Inside a hollow robot joint, up to six wires must pass through the motor shaft without touching it. The shaft turns at 3,030 rpm. This part shields them, turns with the joint's output by ±360°, and carries the output's encoder ring.

Along the joint axis, with z = 0 at the output flange's inner face:
- Flange: bore 24.5 mm, free for this part from z = −4.7 to 0.
- Motor shaft: bore 26.5 mm, z = 1.5 to 91.3.
- Ball bearing in the rotor: bore 25 mm, z = 92.3 to 96.3.
- Circuit board: hole 26.4 mm, z = 100 to 101.6.
- Encoder ring: bore 24 mm, z = 102.9 to 109.7, set by sliding ±0.8 mm and then clamped.

The wires need a clear bore of at least 19 mm. The part must come out toward the flange with it. Loads are only the wires' twist and the ring's clamp. 12,000 a year.

With almost no load, clearance decides the diameters. I turn the part from 6061-T6 tube, 114.4 mm long, with a 21.2 mm bore throughout.

The body is 25.4 mm across, which leaves 0.55 mm on each side in the spinning shaft. To hold that gap the tube is carried at both ends. A 24.45 mm seat is bonded into the flange, and the body's shoulder stops against the flange's face. At the other end a 24.98 mm journal slides in the ball bearing.

The diameters step down away from the flange, so the tube slides in and out from that side together with it. The body ends 1 mm short of the bearing.

The encoder's seat is 23.98 mm. Its shoulder lies 0.8 mm below the ring's nominal place, which gives the ring its travel for setting. The wall is thinnest there, at 1.4 mm.

At the encoder end the twisting wires leave over the bore's edge. A 0.3 mm chamfer would leave two corners on which they can chafe through, so the edge has a 0.5 mm radius; beside the outer chamfer, 0.6 mm of end face remains.

The model, in CadQuery:

```python
"""Large cable tube. The output flange's inner face, z = 0 in the brief, lies at z = -66 here."""

import cadquery as cq

BOND = 0.025
CENTRED = 0.01

# shaft, bearings and seal as (bore, outside, width); tube as (bore, body, flange's bore)
front_z, preload = -64.5, 1.5
tube, tube_end, steady = (21.2, 25.4, 24.5), -70.7, (25, 32, 4)

# plate, encoders and board
plate_z, plate, ring_bore = 21, 3.04, 24
STANDOFF = 10
BOARD = 1.6
ENCODER_GAP, ENCODER_RING, ENCODER_HUB = 1.3, 2.4, 4.4  # gap: a read head of 0.9 and 0.4 of air
ENCODER_SETTING = 0.8

# heights that follow from the stack
plate_top = plate_z + plate
board_z = plate_top + STANDOFF
hub_top = board_z - ENCODER_GAP - ENCODER_RING
steady_z = hub_top - steady[2]
board_top = board_z + BOARD
ring_z = board_top + ENCODER_GAP
tube_top = ring_z + ENCODER_RING + ENCODER_HUB
pocket = front_z - preload

# Carried at both ends: bonded into the output flange, and sliding in a ball bearing in the rotor hub, so that it comes out with the flange.
bore, body, seat = (d / 2 for d in tube)
journal, ring, relief, shoulder = steady[0] / 2 - CENTRED, ring_bore / 2 - CENTRED, steady_z - 1, ring_z - ENCODER_SETTING
corners = [(bore, tube_end), (seat - BOND, tube_end), (seat - BOND, pocket), (body, pocket), (body, relief),
           (journal, relief), (journal, shoulder - 1), (ring, shoulder), (ring, tube_top), (bore, tube_top)]

piece = cq.Workplane("XZ").polyline(corners).close().revolve(360, (0, 0, 0), (0, 1, 0))
piece = piece.faces("<Z").edges().chamfer(0.3)
piece = piece.faces(">Z").edges(cq.selectors.RadiusNthSelector(-1)).chamfer(0.3)
piece = piece.faces(">Z").edges(cq.selectors.RadiusNthSelector(0)).fillet(0.5)  # the twisting wires leave over this radius

result = piece
```
